- Two upright 6 mm steel plates, 32 mm apart, hold the fixed end of the actuator that lifts a robot's planting gear. This part ties them together along their front edges.
- Datum: the lower end of that sloping front edge; x rearward, z up. The edge runs straight to x = 190, z = 581.
- The actuator's pin is at x = 270, z = 553. It pulls down and rearward, 24° from vertical, with 7.5 kN at peak.
- The hull's rear wall supports the plates at x = 228, up to z = 360.
- The actuator's eye swings between the plates near the pin; stay on the front edge.
- The plates are drilled in line after this part has joined them.
- Needed: 40 a year.

The pull bends both plates rearward, so their front edges are in tension. A strip between those edges turns two loose plates into one channel, and holds them 32 mm apart while the pin holes are reamed.

At the top of the rear wall the section is 110 mm deep, and an opening in each plate leaves a leg 42 mm wide along either edge. The rear legs push back at their middle, 21 mm inside the rear edge. About that point the moment is 3.1 kN × 193 mm + 6.8 kN × 63 mm = 1.03 kN m. With about 72 mm between the forces in the two edges, the front edge carries about 14 kN. A 32 × 6 strip alone would see 74 MPa, which S235 takes easily.

The part is a plain laser-cut rectangle, 571 × 32 × 6 mm. It has no holes or bends, and its width sets the gap. It stops about 20 mm short of each end of the 611 mm edge, clear of the corners.

The part in FreeCAD (millimetres):

```python
"""Post web, drawn flat: x runs up the sloping edge, y across the gap, z toward the front. The origin is the middle of the rear face."""

import math
import FreeCAD as App
import Part
from FreeCAD import Vector

LIGHT = 2
PLATE = 6
HULL_X = (52, 1480)
HULL_Z = (340, 620)
FLOOR = HULL_Z[0] + LIGHT
CLEVIS = 32
ANCHOR = (1520, 1045)
POST_X = 1250
POST_NOSE = 28
BULKHEAD_H = 150
POST_TOP = ANCHOR[1] + POST_NOSE
POST_KNEE, POST_HEAD = (POST_X, FLOOR + BULKHEAD_H), (HULL_X[1] - 40, POST_TOP)
POST_WEB_L = math.hypot(POST_HEAD[0] - POST_X, POST_HEAD[1] - POST_KNEE[1]) - 40
size = (POST_WEB_L, CLEVIS)
t = PLATE

plate = Part.makeBox(size[0], size[1], t, Vector(-size[0] / 2, -size[1] / 2, 0))

result = plate
Part.show(result)
```
